The arm whirls a tilted cup basket inside a drum of 170 mm radius, at 2,750 rpm. Datum: motor axis and shaft shoulder; x points to the basket.

- Shaft 35 mm, 45 long, 10 mm key, M12 end screw.
- The basket axis crosses the motor axis at z 195.5 and runs outward and down, 40° from vertical. Along it from there: a 128 mm wheel ends at 146.5; bearing seats are 80 mm at 150.5–175.5 and 52 mm at 187.5–209.5; a cap follows, four M4 on 62.
- Two 0.42 kg counterweights: M12 across, x −106, z 95.
- On top, z 127: trim plates, M8 at (−88, ±20); cover, M6 at (−128, ±14), (−118, ±38).
- Idlers, M8: below at (70, ±26); on each flank, 96 apart, at x −38.7, z 9.4.
- Tensioner under the tail, 12 thick, beyond x −94: M8 at (−120, ±11), M6 stops at y ±26 taking 3.3 kN.

Basket pull: 21 kN. 25 a year.

The load returns at every start, so the arm is one piece of 7075-T6, milled from billet. A bolted or welded joint would sit in the most stressed place.

The waist between hub and bearing boss is 96 mm wide and 40 mm thick. The boss with its bearing rings, about 1.8 kg at 100 mm radius, adds 15 kN to the basket's pull. Plain pull is only 36,000 / (96 × 40) = 9.4 MPa; bending governs, with an estimated 160 MPa still to be proved in test. Yet the hub decides the strength: it is 46 mm thick, but its 35 mm bore leaves 61 mm of width, and so a section modulus of 61 × 46² / 6 = 21,500 mm³, against 96 × 40² / 6 = 25,600 mm³ in the waist. Nearly the same bending runs through both on its way to the counterweights, so the hub is stressed over a tenth more, and the bore's edge adds a notch. The test must measure at the bore's upper edge too. The waist's 20 mm radius keeps the notch mild and leaves 1.9 mm to the turning wheel.

Both bearing seats lie in one boss on the tilted axis, with a 12 mm web between them as their shoulder. The nose is cut off at x 158, so its corners pass the drum by 5 mm.

The tail rises to z 127 to carry counterweights and trim high enough against the basket's tilting moment. A 44 mm cross-hole low in it lifts its centre of mass further. A step 12 mm high under the tail takes the tensioner, and its wall receives the stop screws.

The part in CadQuery (millimetres):

```python
"""Rotor arm. z counts from the floor: the shaft's shoulder, z 0 in the brief, lies at ROTOR_Z = 945."""

import cadquery as cq
from math import pi, radians, tan

LEAD_IN = 0.5
PRESS = 0.035  # on the radius of a press fit in a fine-bored seat
PITCH = {3: 0.5, 4: 0.7, 5: 0.8, 6: 1, 8: 1.25, 10: 1.5, 12: 1.75, 16: 2}
BEARINGS = {"6802": (15, 24, 5), "6805": (25, 37, 7), "6901": (12, 24, 6), "30/8": (8, 22, 11), "32307B": (35, 80, 32.75), "33205": (25, 52, 22)}
TAPERS = {"32307B": (31, 25, 20, 2), "33205": (22, 18, 13, 1)}  # ISO 355: widths of cone and cup, contact angle, corner of the bore
UP = (0, 0, 1)
DOWN = (0, 0, -1)
LEFT = (-1, 0, 0)
RIGHT = (1, 0, 0)
BACK = (0, 1, 0)
SIDES = (-1, 1)
BELT_PITCH = 5  # T5 and HTD 5M toothed belts
CUP_H = 130
SERVO_SHAFT = 35
KEY_W = 10
TOOTH_W = 15
CORD_HEIGHT = 0.57
BASKET_TILT, CUP_TOP = 40, (-8, 1150)
BASKET_FLOOR = 8
HOLDER_FLOOR = 4
UPPER_BEARING, LOWER_BEARING, BEARING_WEB = "32307B", "33205", 12
SPINDLE_Z = -21
SPINDLE_BOSS = 59
BEARING_CAP_CIRCLE = 62
ROTOR_Z, ROTOR_WAIST_Z, ROTOR_HUB_Z, ROTOR_TOP_Z = 945, 980, 991, 1072
ROTOR_HALF, ROTOR_TAIL, ROTOR_STEP, ROTOR_NOSE = 48, -140, -66, 158
ROTOR_WAIST_R, ROTOR_ROOT_R = 20, 11  # the waist bends at every run, and is as round as the ring gear allows
ROTOR_COVER_SCREWS = [(x, side * y) for x, y in ((-128, 14), (-118, 38)) for side in SIDES]
WEIGHT_AT = (-106, 1040)
TAIL_HOLE_AT, TAIL_HOLE_D = (-88, 995), 44  # lifts the tail's centre of mass
TRIM_X = -88
TRIM_SCREW_L = 45
TRIM_SCREWS = [(TRIM_X, side * 20) for side in SIDES]
IDLER_TEETH = 24
MIX_BELT_T = 1.75
MIX_BELT_Z = 935
FRONT_IDLER = (70, 26)
TENSIONER_T = 12
TENSIONER_STEP = -94
TENSIONER_SCREWS = [(-120, side * 11) for side in SIDES]
JACK_Z = ROTOR_Z + TENSIONER_T / 2
STOP_SCREW_YS = [side * 26 for side in SIDES]


def facing(origin, way, x_dir=RIGHT):
    """A workplane at origin whose Z points along way."""
    return cq.Workplane(cq.Plane(origin, x_dir, way))


def bore(points):
    """A round hollow about Z, from (radius, z) points."""
    section = [(0, points[0][1]), *points, (0, points[-1][1])]
    return cq.Workplane("XZ").polyline(section).close().revolve(360, (0, 0, 0), (0, 1, 0))


def tap(places, size, depth):
    """A blind thread, with its tap drill three pitches deeper."""
    return places.cboreHole(size - PITCH[size], size, depth, depth + 3 * PITCH[size])


def belt_wheel_radius(teeth):
    return round(teeth * BELT_PITCH / (2 * pi) - CORD_HEIGHT, 2)


KEY_H = 8
KEY_FLOOR = SERVO_SHAFT / 2 - 5
KEYWAY_R = KEY_FLOOR + KEY_H + 0.3
BASKET = (
    cq.Location((CUP_TOP[0], 0, CUP_TOP[1]))
    * cq.Location((0, 0, 0), (0, 1, 0), -BASKET_TILT)
    * cq.Location((0, 0, -CUP_H - HOLDER_FLOOR - BASKET_FLOOR))
)


def on_basket(across, z):
    """The (x, z) of a point in the basket's middle plane."""
    point = (BASKET * cq.Location((across, 0, z))).toTuple()[0]
    return point[0], point[2]


UPPER_SEAT_Z = SPINDLE_Z - TAPERS[UPPER_BEARING][1]
LOWER_SEAT_Z = UPPER_SEAT_Z - BEARING_WEB
BEARING_CAP = cq.Plane(BASKET * cq.Location((0, 0, SPINDLE_Z - SPINDLE_BOSS), (1, 0, 0), 180))
BELT_ON_TEETH = belt_wheel_radius(IDLER_TEETH) + MIX_BELT_T / 2
RING_MIDDLE = on_basket(0, -TOOTH_W / 2)
SIDE_IDLER = (
    RING_MIDDLE[0] - (RING_MIDDLE[1] - MIX_BELT_Z) / tan(radians(BASKET_TILT)) - BELT_ON_TEETH * tan(radians(BASKET_TILT / 2)),
    MIX_BELT_Z + BELT_ON_TEETH,
)


def rotor_block():
    """The arm from the side, as (x, z). Its tail is high, so that the weights balance the cup's tilting moment too."""
    slope = tan(radians(BASKET_TILT))
    top_x, top_z = on_basket(ROTOR_HALF + 2, SPINDLE_Z)
    low_x, low_z = on_basket(0, SPINDLE_Z - SPINDLE_BOSS)
    hollows = [(top_x - (top_z - ROTOR_WAIST_Z) / slope, ROTOR_WAIST_Z), (-34, ROTOR_HUB_Z)]
    nose = [(ROTOR_NOSE, low_z + (ROTOR_NOSE - low_x) * slope), (ROTOR_NOSE, top_z - (ROTOR_NOSE - top_x) / slope)]

    def corner(x, z):
        return cq.selectors.NearestToPointSelector((x, 0, z))

    return (
        cq.Workplane("XZ", origin=(0, ROTOR_HALF, 0))
        .polyline([
            (ROTOR_TAIL, ROTOR_Z), (low_x - (low_z - ROTOR_Z) / slope, ROTOR_Z), *nose, (top_x, top_z), hollows[0],
            (26, ROTOR_HUB_Z), hollows[1], (ROTOR_STEP, ROTOR_TOP_Z), (ROTOR_TAIL, ROTOR_TOP_Z),
        ])
        .close()
        .extrude(2 * ROTOR_HALF)
        .edges(corner(top_x, top_z)).chamfer(2)
        .edges(corner(ROTOR_TAIL, ROTOR_TOP_Z)).chamfer(3)
        .edges(corner(*hollows[0])).fillet(ROTOR_WAIST_R)
        .edges(corner(*hollows[1])).fillet(ROTOR_ROOT_R)
    )


UPPER_SEAT_R, LOWER_SEAT_R = (BEARINGS[code][1] / 2 - PRESS for code in (UPPER_BEARING, LOWER_BEARING))
CAGE_ROOM_R, CAGE_ROOM, WEB_BORE_R = 33, 4, 22

arm = rotor_block()
arm = arm.cut(
    cq.Workplane(origin=(ROTOR_TAIL, 0, ROTOR_Z))
    .box(TENSIONER_STEP - ROTOR_TAIL, 2 * ROTOR_HALF, TENSIONER_T, centered=(False, True, False))
)

# H7 on the k6 shaft, keyway JS9
arm = arm.cut(bore([(SERVO_SHAFT / 2 + LEAD_IN, ROTOR_Z), (SERVO_SHAFT / 2, ROTOR_Z + LEAD_IN), (SERVO_SHAFT / 2, ROTOR_HUB_Z)]))
arm = arm.cut(
    cq.Workplane(origin=(0, 0, ROTOR_Z))
    .box(KEYWAY_R, KEY_W, ROTOR_HUB_Z - ROTOR_Z, centered=(False, True, False))
)

end = SPINDLE_Z - SPINDLE_BOSS
spindle_bore = bore([
    (UPPER_SEAT_R + LEAD_IN, SPINDLE_Z), (UPPER_SEAT_R, SPINDLE_Z - LEAD_IN), (UPPER_SEAT_R, UPPER_SEAT_Z), (CAGE_ROOM_R, UPPER_SEAT_Z),
    (CAGE_ROOM_R, UPPER_SEAT_Z - CAGE_ROOM), (WEB_BORE_R, UPPER_SEAT_Z - CAGE_ROOM), (WEB_BORE_R, LOWER_SEAT_Z),
    (LOWER_SEAT_R, LOWER_SEAT_Z), (LOWER_SEAT_R, end + LEAD_IN), (LOWER_SEAT_R + LEAD_IN, end),
])
arm = arm.cut(cq.Workplane(obj=spindle_bore.val().moved(BASKET)))
arm = tap(arm.copyWorkplane(cq.Workplane(BEARING_CAP)).polarArray(BEARING_CAP_CIRCLE / 2, 45, 360, 4), 4, 9)

arm = (
    arm.copyWorkplane(cq.Workplane("XZ", origin=(0, -ROTOR_HALF, 0)))
    .pushPoints([WEIGHT_AT]).hole(12.2, 2 * ROTOR_HALF)
    .pushPoints([TAIL_HOLE_AT]).hole(TAIL_HOLE_D, 2 * ROTOR_HALF)
)
for side in SIDES:
    idler = facing((SIDE_IDLER[0], side * ROTOR_HALF, SIDE_IDLER[1]), (0, side, 0))
    arm = tap(arm.copyWorkplane(idler).pushPoints([(0, 0)]), 8, 19)
arm = tap(arm.copyWorkplane(facing((0, 0, ROTOR_Z), DOWN)).pushPoints([(FRONT_IDLER[0], side * FRONT_IDLER[1]) for side in SIDES]), 8, 17)

top = facing((0, 0, ROTOR_TOP_Z), UP)
arm = tap(arm.copyWorkplane(top).pushPoints(ROTOR_COVER_SCREWS), 6, 12)
arm = tap(arm.copyWorkplane(top).pushPoints(TRIM_SCREWS), 8, TRIM_SCREW_L)  # deep enough for the same screws with no trim weight

arm = tap(arm.copyWorkplane(facing((0, 0, ROTOR_Z + TENSIONER_T), DOWN)).pushPoints(TENSIONER_SCREWS), 8, 17)
arm = tap(arm.copyWorkplane(facing((TENSIONER_STEP, 0, JACK_Z), LEFT, BACK)).pushPoints([(y, 0) for y in STOP_SCREW_YS]), 6, 21)

result = arm
```
